- Carries two yellow pointers on the shaft of a valve actuator, to be seen from the side while the valve is shut. It turns 90° with the shaft and carries no other load.
- Datum: the shaft's top end. The shaft is 21.7 mm across, with flats 16 mm apart over its top 14 mm. A groove 0.6 mm deep runs from 12 to 14 mm down.
- A 12 mm shaft from above drives a slot in that end, parallel to the flats, so the end stays open.
- The pointers are 7.2 mm wide, 9.5 mm long with the tip down, and 2.8 mm thick. Their tops are level with the shaft's end and their faces 21.2 mm from the axis, one at each end of the slot's line.
- Room: bracket legs 25 mm from the axis, a circlip 16.7 mm down, bolt heads 9.5 mm up.
- Assembly with hand tools; wet rooms.
- 3,000 a year.

The shaft already offers flats to turn the puck and a groove to hold it, so one ABS moulding can snap on without a screw.

- **Cap:** 42 mm across and 15 mm high, with 2.2 mm deck and rim. It clears the bracket's legs by about 4 mm and the circlip by 1.7 mm.
- **Collar:** an opening 16.2 mm across its flats fits the shaft with 0.1 mm a side and leaves the driving slot free.
- **Barbs:** two arms on the round sides reach 0.45 mm into the groove. Slits beside them let them spring, and a cone under each barb spreads them as the puck is pushed down.
- **Mould:** one half forms the bore from above, the other the barbs' cones from below. They meet at the barbs, so no slides are needed. The slits lean 4° so that the halves shut on each other without scraping.
- **Notches:** cut through the rim, they locate the pointers for gluing. They are 0.1 mm larger than the pointers' outline on each side and at the tip: cut to the outline itself, they would leave no play, and a pointer moulded slightly large wouldn't go in.

The part in build123d (millimetres):

```python
"""Puck."""

from build123d import *

CUT = Mode.SUBTRACT
HALF_H = 66
HIGH_D = 22
PINION_TOP = HALF_H + 20
DRIVE_AF = 16
DRIVE_Z = 72
BARB_H = 1.6
PUCK_R, PUCK_H, PUCK_T, POINTER = 21, 15, 2.2, [(-3.6, 0), (-3.5, -6), (0, -9.5), (3.5, -6), (3.6, 0)]


def outline(corners, plane=Plane.XY):
    """A face from corners (u, v), or (u, v, radius) where they are rounded."""
    anticlockwise = sum(a[0] * b[1] - a[1] * b[0] for a, b in zip(corners, corners[1:] + corners[:1])) > 0
    with BuildSketch(plane) as face:
        Polygon(*[c[:2] for c in corners][::1 if anticlockwise else -1], align=None)
        for u, v, radius in (c for c in corners if len(c) == 3):
            fillet(face.vertices().sort_by_distance((u, v, 0))[0], radius)
    return face.sketch


def turned(profile, at=Location(), mode=Mode.ADD):
    """Revolves corners (radius, height) about the Z of a place."""
    add(at * revolve(outline(profile, Plane.XZ), Axis.Z, mode=Mode.PRIVATE), mode=mode)


def block(xs, ys, zs, mode=Mode.ADD):
    with Locations(tuple(sum(span) / 2 for span in (xs, ys, zs))):
        Box(*[abs(b - a) for a, b in (xs, ys, zs)], mode=mode)


def corners(u, v):
    return [(u, v), (-u, v), (-u, -v), (u, -v)]


HIGH_R = HIGH_D / 2 - 0.15


NOTCH_PLAY = 0.1  # on each side and at the tip, so that a pointer moulded slightly large still goes in


def pointer_notches():
    notch = [(u + NOTCH_PLAY * ((u > 0) - (u < 0)), v - NOTCH_PLAY * (u == 0)) for u, v in POINTER]
    for s in (1, -1):
        extrude(outline(notch, Plane.XZ.offset(s * (PUCK_R - 3))), s * 4, mode=CUT)


BARB_Z, SHUT_OFF = DRIVE_Z + BARB_H - PINION_TOP, 4


def puck_slits(mode):
    """They free the barbs' arms, and lean as the mould's halves need to shut on each other."""
    with BuildSketch(Plane.XY.offset(-PUCK_T)) as slits:
        with Locations(*corners(7.8, 9)):
            Rectangle(6, 7)
    extrude(slits.sketch, PUCK_T - PUCK_H, taper=-SHUT_OFF, mode=mode)


with BuildPart() as puck:
    turned([(0, 0), (PUCK_R - 0.2, 0, 1), (PUCK_R + 0.1, -PUCK_H), (PUCK_R - 2.1, -PUCK_H), (PUCK_R - 2.4, -PUCK_T, 0.8), (0, -PUCK_T)])
    with BuildSketch():
        Circle(HIGH_R + 2.2)
        Rectangle(DRIVE_AF + 4.4, 2 * PUCK_R, mode=Mode.INTERSECT)
    extrude(amount=DRIVE_Z - PINION_TOP, taper=1)
    with BuildSketch(Plane.XY.offset(BARB_Z)):
        Circle(HIGH_R + 0.1)
        Rectangle(DRIVE_AF + 0.2, 2 * PUCK_R, mode=Mode.INTERSECT)
    extrude(amount=-BARB_Z, taper=-0.55, mode=CUT)
    with BuildPart(mode=CUT):  # barbs that snap into the shaft's groove
        turned([(0, BARB_Z), (HIGH_R - 0.45, BARB_Z), (HIGH_R - 0.45, BARB_Z - 0.3), (HIGH_R + 0.1, BARB_Z - BARB_H), (0, BARB_Z - BARB_H)])
        block((-DRIVE_AF / 2 - 0.1, DRIVE_AF / 2 + 0.1), (-PUCK_R, PUCK_R), (-PUCK_H, 0), Mode.INTERSECT)
    puck_slits(CUT)
    pointer_notches()

result = puck.part
```
